- Free-running wheel for the landing gear of an 80 g model aeroplane: paths and short grass, up to 8 m/s.
- It runs directly on a 1 mm steel wire axle. No separate bearing, no lubrication.
- Datum: the point where the axle's straight part begins, measured outward.
- The leg's upright stands behind it, with its outer face at −1.5 mm. A bend of 2 mm radius, to the wire's middle, joins it to the axle and is the wheel's only inner stop.
- A retaining cap, 4.6 mm in diameter and 3.2 mm long, begins at +5.0 mm (+5.1 mm on the nose wheel). End play wanted: 0.4 mm.
- The axle stands 9.5 mm above the ground.
- Load: 1.5 N in a landing.
- One pattern for all positions, three to an aircraft: 150,000 a year.

PP slides well on steel, so the wheel can be its own bearing. The 1.2 mm bore runs loosely on the 1 mm axle. At least 4.4 mm of it lies on the axle's straight part, where 1.5 N is only 0.34 MPa, and at 8 m/s the bore rubs at about 0.5 m/s for a few seconds.

The axle's height gives a 19 mm diameter. The tread is 6 mm wide with 1.5 mm rounded edges, which helps it over grass.

The boss is not central. It reaches 4.15 mm toward the leg and only 1.4 mm outward, so the cap sits partly inside the hub instead of sticking out. The leg's side is so long because the boss doesn't stop at the datum. Under load the bore has 0.2 mm of room above the axle, so it slides √(1.5² − 1.3²) = 0.75 mm up the bend, and its 0.2 mm chamfer makes that 0.95 mm. With only 3.2 mm of boss, the 11 mm hub ring, which is 7.6 mm wide, would rub on the leg, and the end play would be 1.3 mm instead of 0.4 mm. With 4.15 mm, the play under load is 5.0 + 0.95 − 4.15 − 1.4 = 0.4 mm (0.5 mm on the nose wheel), and the ring clears the leg by 0.9 mm. The bore now always reaches a little over the bend. Against the cap, that takes only 0.04 mm of its 0.2 mm of room, so the wheel still turns freely.

Between boss and hub ring there is just a 2 mm web, which saves weight. Injection moulding suits the number; the tool parts round the middle of the tread, and every step draws straight out to its own side.

The model, in build123d:

```python
"""Wheel. The origin is the middle of the tread, on the bore's axis; +z points outward, to the cap.

With 0.2 mm left between boss and cap, the origin lies 3.4 mm outward of the brief's datum (3.5 mm on the nose wheel).
"""

import functools
from build123d import *

WHEEL_D, TYRE_W, WHEEL_HUB_D, WHEEL_HUB_W, WHEEL_BORE = 19, 6, 11, 7.6, 1.2
BOSS_IN, BOSS_OUT = 4.15, 1.4  # from a wheel's middle toward its leg, with 0.95 that slides up the wire's bend, and toward its cap


@functools.cache
def make_wheel():
    boss, hub, tyre = WHEEL_BORE / 2 + 1.2, WHEEL_HUB_D / 2, WHEEL_D / 2
    half = lambda end: [(WHEEL_BORE / 2, end - 0.2), (WHEEL_BORE / 2 + 0.2, end), (boss, end), (boss + 0.1, 1), (hub - 1.5, 1), (hub - 1.3, WHEEL_HUB_W / 2),
                        (hub - 0.1, WHEEL_HUB_W / 2), (hub, 1.4), (hub + 1.2, 1.4), (hub + 1.3, TYRE_W / 2), (tyre - 0.05, TYRE_W / 2)]
    with BuildPart() as wheel:
        with BuildSketch(Plane.XZ) as profile:
            Polygon(*[(r, -z) for r, z in half(BOSS_IN)], (tyre, 0), *half(BOSS_OUT)[::-1], align=None)
            fillet([v for v in profile.vertices() if v.X > tyre - 1 and abs(v.Y) > 1], 1.5)
        revolve(axis=Axis.Z)
    return wheel.part


result = make_wheel()
```
